An impact drive turns this arm at 1,200 rpm, and the arm swings a hinged flail that knocks ice off a power line. From the drive's axis and shoulder, its 12.7 mm square stands out 15.9 mm, with an M6 thread in the end and a cross hole of 5.7 mm in one side, 9 mm out; the flail hangs on an 8 mm pin parallel to the axis and 38 mm from it, by a tang 8 mm thick, centred 9 mm out and rounded to 10 mm about the pin. The flail must fold 125 degrees each way, where its rubber flanks meet the arm flat, 11 mm to the side of the pin. It pulls with about 110 N, can arrive there with some 3 J, and the drive can hammer with 300 N m if something jams; 100 a year, outdoors.

Hammering on a square socket batters its corners, so I take 42CrMo4, hardened to 38 HRC and phosphated. It is milled, and the 12.8 mm square hole is broached before hardening.

The arm is 22 mm wide, as the flail's rubber asks, and 18 thick. That leaves 4.6 mm of steel beside the square. A fork 8.4 mm wide takes the tang with 0.2 mm on each side and leaves prongs of 4.8 mm. Its root lies 27 mm above the pin, so the tang's round end turns freely and the rubber reaches its stop before the tang meets the steel. The root's corners are rounded by 3.2 mm.

Two screws hold it on, since blows loosen one: an M6 in the drive's end, over an 18 mm washer let into the front, and an M8 set screw in the side, whose point enters the cross hole.

The model, in build123d:

```python
"""Striker arm. z runs out along the drive's axis, whose shoulder lies at z = 201; the flail's pin is toward -y."""

import math
from build123d import *

LEAD = 0.4  # lead-in of the pin's hole
SQUARE = 12.7
SQUARE_HOLE = 12.8
ARM_BACK, ARM_FRONT, ARM_HALF, HINGE_DOWN, FORK, HINGE_D = 201, 219, 11, 38, 8.4, 8
ARM_WASHER = (6.4, 18, 1.6)
FORK_DEPTH = 27


def mirrored(half):
    """A whole outline from its right half."""
    return [*half, *[(-p[0], *p[1:]) for p in half[::-1] if p[0]]]


def up(z):
    return Plane.XY.offset(z)


def Outline(points, mode=Mode.ADD):
    """A closed outline in the open sketch. A third number rounds that corner; if negative, it chamfers it."""
    corners = []
    for k, p in enumerate(points):
        here, size = Vector(*p[:2]), p[2] if len(p) > 2 else 0
        back, on = ((Vector(*points[i % len(points)][:2]) - here).normalized() for i in (k - 1, k + 1))
        half = math.radians(back.get_angle(on)) / 2
        reach = size / math.tan(half) if size > 0 else -size
        crown = here + (back + on).normalized() * (size / math.sin(half) - size) if size > 0 else None
        corners.append((here + back * reach, crown, here + on * reach))
    edges = []
    for (a, crown, b), after in zip(corners, corners[1:] + corners[:1]):
        if crown:
            edges.append(Edge.make_three_point_arc(a, crown, b))
        edges += [Edge.make_line(p, q) for p, q in [(a, b)] * (not crown) + [(b, after[0])] if (p - q).length > 1e-6]
    face = Face(Wire(edges))
    add(face if face.normal_at().Z > 0 else -face, mode=mode)


def Holes(plane, spots, *steps, lead=0):
    """Stepped holes below the plane; each step is a diameter and the depth at which it ends."""
    points, top = [(0, 0), (steps[0][0] / 2 + lead, 0)], lead
    for d, depth in steps:
        points += [(d / 2, top), (d / 2, depth)]
        top = depth
    section = Face(Wire.make_polygon([(r, 0, -z) for r, z in dict.fromkeys([*points, (0, top)])]))
    with Locations(plane), Locations(*spots):
        add(Solid.revolve(section, 360, Axis.Z), mode=Mode.SUBTRACT)


def Block(xs, ys, zs, mode=Mode.ADD):
    with Locations(tuple(sum(span) / 2 for span in (xs, ys, zs))):
        Box(*(abs(b - a) for a, b in (xs, ys, zs)), mode=mode)


ARM_MID = (ARM_BACK + ARM_FRONT) / 2
ARM_SIDE = Plane((-ARM_HALF, 0, ARM_MID), z_dir=(-1, 0, 0))

with BuildPart() as arm:
    with BuildSketch(up(ARM_BACK)):
        Outline(mirrored([(ARM_HALF, ARM_HALF + 1, 4), (ARM_HALF, -HINGE_DOWN - ARM_HALF, 8)]))
    extrude(amount=ARM_FRONT - ARM_BACK)
    chamfer(arm.faces().sort_by(Axis.Z)[-1].edges(), 1)
    Block((-SQUARE_HOLE / 2, SQUARE_HOLE / 2), (-SQUARE_HOLE / 2, SQUARE_HOLE / 2), (ARM_BACK, ARM_FRONT), Mode.SUBTRACT)  # ISO 1174 12.5 drive
    with BuildSketch(Plane.YZ):
        Outline([(-2 * HINGE_DOWN, ARM_MID - FORK / 2), (FORK_DEPTH - HINGE_DOWN, ARM_MID - FORK / 2, 3.2), (FORK_DEPTH - HINGE_DOWN, ARM_MID + FORK / 2, 3.2), (-2 * HINGE_DOWN, ARM_MID + FORK / 2)])
    extrude(amount=ARM_HALF, both=True, mode=Mode.SUBTRACT)
    Holes(up(ARM_FRONT), [(0, -HINGE_DOWN)], (HINGE_D, ARM_FRONT - ARM_BACK), lead=LEAD)
    Holes(up(ARM_FRONT), [(0, 0)], (ARM_WASHER[1] + 0.4, ARM_WASHER[2]))
    Holes(ARM_SIDE, [(0, 0)], (8, ARM_HALF - SQUARE / 2))

result = arm.part
```
